This cover closes the gear side of a robot's wrist and carries the outer bearings of three shafts. Datum: the tilt axis and the iron housing's joint face; "out" is away from the housing.

- Tilt axis: bearing cup of 110 × 19.5 mm, its back 80 out. Gear load up to 27 kN. A cap of 130 × 5 mm, pressed in from outside, closes the bore and ends 92 out.
- Layshaft, 154 behind: steel bearing sleeve, 85 mm.
- Pinion shaft, 279 behind: sleeve, 62 mm.
- The sleeves' collars bear on your inside, 59 out. Their caps, screwed in from outside, end 92 out.
- Wheels 224 and 219 mm across turn on the first two axes, up to 8 and 53 out.
- Housing: 27 M8 threads and two 8 mm pins along an oval, radius 124 from the tilt axis to 150 behind, 73 at 372. One pin stands 58 ahead of the tilt axis and 110 down, the other 445 behind.

Gear centres must hold within 0.02 mm. Oil inside, IP67 outside. Stay within 110 out and 320 high. 300 a year.

Here a lid is also half a gearbox, so position comes first. The cover lies metal to metal on its rim with flange sealant, located by two pins, because a gasket would let the shafts shift. Rim, pin holes, gear pockets and all shaft seats are cut in one set-up. Two pins fix it fully, so there are two pin holes: a third, 58 ahead and 110 up, would find no pin in the housing.

The weight hangs at the end of a long arm, so I use aluminium A356, sand-cast round a core. The tilt bearing presses with 27,000 / (110 × 19.5) = 13 MPa, which aluminium bears. Its cup goes in with 0.09 mm of interference, to stay tight when the aluminium warms and grows.

The rim is about 26 mm wide and follows the screws' oval, giving 605 × 284 mm outside. The 27 long screws clamp 60 mm of it, with their heads sunk in pockets. Round the wheels I machine at least 4 mm of room. Bosses thicken the top at each bearing and at two oil plugs, and the outside slopes in above the rim.

CAD program (FreeCAD, mm):

```python
"""Oval cover. The tilt axis is the y axis, and the joint face lies at y = -158: out is -y, behind is -x, up is +z."""

import math
import FreeCAD as App
import Part
from FreeCAD import Vector


def polar(r, angle, centre=(0, 0)):
    return centre[0] + r * math.cos(math.radians(angle)), centre[1] + r * math.sin(math.radians(angle))


def point(level, spot=(0, 0)):
    """A spot is (x, z) across y."""
    return Vector(spot[0], level, spot[1])


def sign(side):
    return 1 if side[0] == "+" else -1


STOCK = 3  # on every machined face of a casting
CORE_PRINT = 30  # how far a core stands out of its casting
DRIVEN = 0.09  # on the diameter of a cap, pin or wheel that its fit holds, and of a bearing in aluminium
GEAR_ROOM = 4  # machined round the tips of a wheel
PLUG_D = 16
PLUG_COLLAR = 21
TILT_BEARING_OD, TILT_BEARING_WIDE = 110, 25
LAYSHAFT_SLEEVE, CLUSTER_SLEEVE = 85, 62
SLEEVE_LONG, SLEEVE_COLLAR, CONE_PROUD = 29, 4, 3
CAP_SHIM = 1
CAP_HEAD = 7
CAP_TOP = SLEEVE_LONG + CAP_SHIM + CAP_HEAD  # from a gear shaft's outer shoulder to the cover's outside
PINION_R, PINION_END = 2.5 * 14 / 2, 96  # ends on its shaft's outer bearing
LAY_WHEEL_R = 2.5 * 86 / 2
LAY_PINION_R = 4 * 23 / 2
OUTPUT_R = 4 * 54 / 2
OUTPUT_TIP = OUTPUT_R + 4
CAP_THICK = 5
FIELD = (14, 40)
OVAL_FIELD = (-324, 1.5)
OVAL = [(0, 0, 124), (-150, 0, 124), (-372, 0, 73), (-150, 0, 124)]  # the line of the cover screws
OVAL_COVER = 18
OVAL_ROOM = 10
GEAR_FLOOR = -114
GEAR_FACE = -158
GEARS_5_Y = GEAR_FLOOR - CONE_PROUD
OVAL_CEILING = GEARS_5_Y - PINION_END
OVAL_EDGE, OVAL_TOP = OVAL_CEILING - 10, OVAL_CEILING - CAP_TOP
OVAL_CREST = [(0, 0, 57), (-150, 0, 54), (-372, 0, 44), (-150, 0, 54)]


def on_oval(x):
    """Height of the screw line at x."""
    (_, _, big), (middle, _, _), (rear, _, small) = OVAL[:3]
    slope = math.asin((big - small) / (middle - rear))
    if x > 0 or x < rear - small * math.sin(slope):
        return math.sqrt(big ** 2 - x ** 2 if x > 0 else small ** 2 - (x - rear) ** 2)
    return min(big, big / math.cos(slope) + (x - middle) * math.tan(slope))


SCREW_GRIP = 60
SCREW_LEVEL = GEAR_FACE - SCREW_GRIP
OVAL_SCREWS = [(OVAL[0][2], 0)] + [(x, s * on_oval(x)) for x in (113, 80, 33, -20, -71, -126, -178, -229, -287, -347, -384, -413, -439) for s in (1, -1)]
OVAL_DOWELS = [(58, -on_oval(58)), (OVAL[2][0] - OVAL[2][2], 0)]  # the housing's two pins
OVAL_PLUGS, OVAL_PAD_HOLES = [((-212, 32), OVAL_TOP + 6), ((-46, -96), OVAL_TOP + 18)], [(-99, 40), (-99, -40)]
OVAL_PAD_BOSS = (11, 20)  # radius and thickness of the bosses that keep those blind holes out of the oil
LAYSHAFT_5_AT = (-OUTPUT_R - LAY_PINION_R, 0)
CLUSTER_5_AT = (LAYSHAFT_5_AT[0] - LAY_WHEEL_R - PINION_R, 0)
SHAFTS_5 = [(LAYSHAFT_SLEEVE, LAYSHAFT_5_AT), (CLUSTER_SLEEVE, CLUSTER_5_AT)]
TILT_CAP = 130


def belt(circles, level, inset=0):
    """A wire drawn anticlockwise round circles (u, v, r), as a belt runs."""
    turns = []
    for (u0, v0, r0), (u1, v1, r1) in zip(circles, circles[1:] + circles[:1]):
        turns.append(math.degrees(math.atan2(v1 - v0, u1 - u0) + math.asin((r0 - r1) / math.hypot(u1 - u0, v1 - v0))) - 90)
    bends = []
    for (u, v, r), before, after in zip(circles, turns[-1:] + turns, turns):
        sweep = (after - before) % 360
        bends.append([point(level, polar(r - inset, before + sweep * part, (u, v))) for part in (0, 0.5, 1)])
    edges = []
    for (start, middle, end), (following, _, _) in zip(bends, bends[1:] + bends[:1]):
        edges.append(Part.Arc(start, middle, end).toShape())
        edges.append(Part.LineSegment(end, following).toShape())
    return Part.Wire(edges)


def blend(wires):
    """A ruled loft through wires."""
    return Part.makeLoft(wires, True, True)


def spin(profile, spot=(0, 0), seam=180):
    """A revolve of corners (r, level); its seam lies at that angle round the axis."""
    corners = [point(level, polar(r, seam, spot)) for r, level in profile]
    face = Part.Face(Part.makePolygon(corners + corners[:1]))
    return face.revolve(point(0, spot), Vector(0, 1, 0), 360)


def boss(r, root, top, spot=(0, 0), edge=0, seam=180):
    """A round boss with 2 degrees of draft and, if wanted, a rounded edge."""
    solid = spin([(0, root), (r + abs(top - root) * math.tan(math.radians(2)), root), (r, top), (0, top)], spot, seam)
    if edge:
        solid = solid.makeFillet(edge, [e for e in solid.Edges if abs(e.CenterOfMass.y - top) < 0.01])
    return solid


def seat(side, floor, spot, d, deep, lead=0):
    """A round machined face or bore, open toward side; lead is the chamfer at its mouth."""
    r, mouth = d / 2, floor + sign(side) * deep
    profile = [(0, floor), (r, floor), (r, mouth - sign(side) * lead)]
    if lead:
        profile.append((r + lead, mouth))
    return spin(profile + [(0, mouth)], spot)


def drill(level, spot, d, deep):
    """A through hole, drilled inward from level."""
    return seat("+y", level, spot, d, deep)


def tap(level, spot, d, deep, pitch):
    """A blind tapped hole (deep is the thread's length)."""
    r, core = d / 2, (d - pitch) / 2
    thread, drilled = level + deep, level + deep + 2 * pitch
    return spin([(0, level), (r, level), (r, thread), (core, thread), (core, drilled), (0, drilled + core * math.tan(math.radians(31)))], spot)


def sleeve_seat(sleeve, spot):
    """The bore for a sleeve and its cap, the face for the sleeve's collar inside the cover, and outside the lead-in for the cap's O-ring."""
    face = OVAL_CEILING - SLEEVE_COLLAR
    return [
        seat("+y", face, spot, sleeve + 22, SLEEVE_COLLAR + 2),
        seat("+y", OVAL_TOP - 1, spot, sleeve, face - OVAL_TOP + 1, 0.5),
        seat("-y", OVAL_TOP + 1.5, spot, sleeve, 1.5, 1),
    ]


def field(x, floor):
    """A shallow cast recess in a near side."""
    u, v, r = FIELD[0] / 2 - 4, FIELD[1] / 2 - 4, 4
    corners = [(x - u, -v, r), (x + u, -v, r), (x + u, v, r), (x - u, v, r)]
    return blend([belt(corners, floor, 1), belt(corners, floor - 6, -1)])


def oval_room():
    room = blend([
        belt(OVAL, GEAR_FACE + CORE_PRINT, OVAL_ROOM + 1),
        belt(OVAL, GEAR_FACE + STOCK, OVAL_ROOM - 1.5),
        belt(OVAL, OVAL_CEILING - 1, OVAL_ROOM + 0.5),
        belt(OVAL, OVAL_CEILING - 2, OVAL_ROOM + 8),
        belt(OVAL_CREST, OVAL_TOP + 10),
    ])
    room = room.cut(boss(TILT_CAP / 2 + 3, OVAL_TOP, OVAL_CEILING - 2.5))
    # the seams of bosses that run into each other or into the wall lie where they meet
    for sleeve, spot in SHAFTS_5:
        room = room.cut(boss(sleeve / 2 + 8, OVAL_TOP, OVAL_CEILING - SLEEVE_COLLAR + STOCK, spot, seam=151))
    for spot, _ in OVAL_PLUGS:
        room = room.cut(boss(18, OVAL_TOP, OVAL_CEILING - 3, spot, seam=-45))
    for spot in OVAL_PAD_HOLES:
        room = room.cut(boss(OVAL_PAD_BOSS[0], OVAL_TOP, OVAL_TOP + OVAL_PAD_BOSS[1], spot, edge=2))
    for d, spot in ((TILT_BEARING_OD - 10, (0, 0)), (LAYSHAFT_SLEEVE, LAYSHAFT_5_AT)):
        room = room.fuse(boss(d / 2 - STOCK - 2, OVAL_CEILING + 2, OVAL_TOP - 15, spot))
    return room.removeSplitter()


def oval_skin():
    skin = blend([
        belt(OVAL, GEAR_FACE + STOCK, -OVAL_COVER),
        belt(OVAL, OVAL_EDGE + 4, 1.2 - OVAL_COVER),
        belt(OVAL, OVAL_EDGE, 4 - OVAL_COVER),
        belt(OVAL_CREST, OVAL_TOP),
    ])
    skin = skin.fuse(spin([(0, OVAL_EDGE), (100, OVAL_EDGE - 8), (69, OVAL_TOP - 0.5), (0, OVAL_TOP - 0.5)])).removeSplitter()
    return skin.cut(field(OVAL_FIELD[0], OVAL_TOP + OVAL_FIELD[1]))


casting = oval_skin().cut(oval_room())

# Seats and faces first, then the holes.
seats = [Part.makeBox(640, 6, 320, Vector(-480, GEAR_FACE, -160))]
seats += [seat("+y", OVAL_CEILING, spot, 2 * (OUTPUT_TIP + GEAR_ROOM), GEAR_FACE - OVAL_CEILING + 1) for spot in ((0, 0), LAYSHAFT_5_AT)]
seats.append(seat("+y", OVAL_CEILING - TILT_BEARING_WIDE, (0, 0), TILT_BEARING_OD - DRIVEN, TILT_BEARING_WIDE - 2.5, 1))
seats.append(seat("+y", OVAL_TOP - 1, (0, 0), TILT_BEARING_OD - 10, CAP_TOP - 11))
for sleeve, spot in SHAFTS_5:
    seats += sleeve_seat(sleeve, spot)
seats.append(seat("-y", OVAL_TOP + CAP_THICK, (0, 0), TILT_CAP, CAP_THICK + 0.5, 0.8))
seats += [seat("-y", SCREW_LEVEL, spot, 22, 24) for spot in OVAL_SCREWS]
seats += [seat("-y", SCREW_LEVEL, spot, 18, 24) for spot in OVAL_DOWELS]
seats += [seat("-y", y, spot, PLUG_COLLAR + 7, 20) for spot, y in OVAL_PLUGS]

holes = [drill(SCREW_LEVEL, spot, 9, SCREW_GRIP) for spot in OVAL_SCREWS]
holes += [drill(SCREW_LEVEL, spot, 8, SCREW_GRIP) for spot in OVAL_DOWELS]
holes += [drill(y, spot, PLUG_D, OVAL_CEILING - y) for spot, y in OVAL_PLUGS]
holes += [tap(OVAL_TOP, spot, 6, 6, 1) for spot in OVAL_PAD_HOLES]

result = casting.cut(seats).removeSplitter().cut(holes).removeSplitter()
Part.show(result)
```
